Loose leads must never touch the spinning brake disc inside a servo motor. This guard keeps them apart, and also clocks the stator as it slides into its housing.

Datum: rear of the wiring board, z = 0, rear is -z, angles seen from the front.

- Board: 1.6 mm thick, bore 25.2 mm, two 1.6 mm holes on radius 16.6 at 225 and 345 degrees.
- Resin is cast 3 mm deep over the board, round a 24.2 mm mandrel.
- Brake disc: 32 mm across, z -13.4 to -19.2, up to 9,000 rpm. The fixed brake body, also 32 mm, follows from z -19.4. A 16 mm hub lies in front.
- Leads of 1.5 mm pass outside, centred on radius 19.5 or more. Two thermistor leads of 0.8 mm pass outside too; their shared 2 mm sleeve ends at z -4, on radius 15 at 105 degrees.
- Housing bore 47.6 mm, with a rib 2 mm wide at 305 degrees, inner radius 21.5, from z -4.9 rearward.
- 120 °C; 10,000 a year.

A funnel suits the room: narrow where the resin mandrel passes, wide round the disc. Its foot has the mandrel's 24.2 mm bore. From z -4.4 to -11.4 it opens to 34 mm, leaving 1 mm round the disc. It ends at z -25, 5.6 mm over the fixed brake body. The gap between the two narrows to 1.1 mm, which stops a slack 1.5 mm lead but not a 0.8 mm thermistor lead: a loop of that could slip through to the disc. So the thermistor's designer is asked to lengthen its 2 mm sleeve, which is too thick for the gap, by some 33 mm: it then ends at z -35 instead of z -4, 10 mm behind the guard's mouth. It bends out over the cone and runs on beside the leads. With a 1.2 mm wall the tube stays inside radius 18.4, and the leads pass outside.

Glass-filled PBT, grade V0, stands the heat. The bore widens toward its mouth, so the moulding core draws straight out.

Two gussets brace the cone and carry 1.5 mm pegs for the board. These fix the angle until the resin grips the foot.

Two tines with a 2.3 mm gap straddle the housing's rib with 0.15 mm each side. Their rear tips are pointed, so they find the rib when the stator goes in blind.

The model, in CadQuery:

```python
"""Lead guard."""

import math
import cadquery as cq

KEY_RIB_W = 2
KEY_RIB_ANGLE = 305
STATOR_BORE = 24.2
FORMER_DRAFT = 0.5
BOARD_T = 1.6
GUARD_BORE, GUARD_T, GUARD_L, GUARD_NOSE = 34, 1.2, 25, 2
GUARD_FOOT, GUARD_CONE = 4, 11
GUARD_PEG_D = 1.5
GUARD_PEG_R = 16.6
GUARD_PEG_ANGLES = (225, 345)
GUSSET_T = 1.8
FORK_T, FORK_R, FORK_L, FORK_PLAY = 1.4, 23.3, 14, 0.15


def polar(r, angle):
    return r * math.cos(math.radians(angle)), r * math.sin(math.radians(angle))


GUARD_PEGS = [polar(GUARD_PEG_R, a) for a in GUARD_PEG_ANGLES]


def half_section(points):
    """The half section of a round piece, from (radius, z) corners."""
    return cq.Workplane("XZ").polyline(points).close()


GUARD_PARTING = GUARD_NOSE - GUARD_L


def guard_bore():
    """From the foot to the mouth, as radius and z."""
    foot, tube = STATOR_BORE / 2, GUARD_BORE / 2
    return [(foot, 0), (foot + 0.05, -GUARD_FOOT - 0.4), (tube, -GUARD_CONE - 0.4), (tube + 0.15, 1 - GUARD_L), (tube + 0.5, -GUARD_L)]


def make_lead_guard():
    """A funnel round the shaft and the brake disc. The winding's leads run outside it, to keep their slack off what turns."""
    foot, tube = STATOR_BORE / 2 + GUARD_T, GUARD_BORE / 2 + GUARD_T
    guard = half_section(
        [(0, 0), (foot, 0), (foot + 0.05, -GUARD_FOOT), (tube, -GUARD_CONE), (tube + 0.15, GUARD_PARTING), (tube, -GUARD_L), (0, -GUARD_L)]
    ).revolve(360, (0, 0, 0), (0, 1, 0))

    # two gussets, with pegs that stand in the board
    gusset_l = tube - foot + 1
    for a in GUARD_PEG_ANGLES:
        gusset = (
            cq.Workplane("XY", origin=(0, 0, -GUARD_CONE))
            .transformed(rotate=(0, 0, a))
            .center(tube - 0.2 - gusset_l / 2, 0)
            .rect(gusset_l, GUSSET_T + 0.2)
            .extrude(GUARD_CONE, taper=FORMER_DRAFT)
        )
        guard = guard.union(gusset)
    pegs = cq.Workplane("XY").pushPoints(GUARD_PEGS).circle(GUARD_PEG_D / 2).extrude(BOARD_T - 0.2, taper=3)
    guard = guard.union(pegs)

    # a fork with pointed tines, which finds the rib in the housing
    for length, draft in ((FORK_L, FORMER_DRAFT), (-GUARD_NOSE, 12)):
        tines = (
            cq.Workplane("XY", origin=(0, 0, GUARD_PARTING))
            .transformed(rotate=(0, 0, KEY_RIB_ANGLE))
            .center((FORK_R + foot) / 2, 0)
            .rarray(1, KEY_RIB_W + 2 * FORK_PLAY + FORK_T, 1, 2)
            .rect(FORK_R - foot, FORK_T)
            .extrude(length, taper=draft)
        )
        guard = guard.union(tines)

    bore = half_section([(0, 0), *guard_bore(), (0, -GUARD_L)]).revolve(360, (0, 0, 0), (0, 1, 0))
    return guard.cut(bore)


result = make_lead_guard()
```
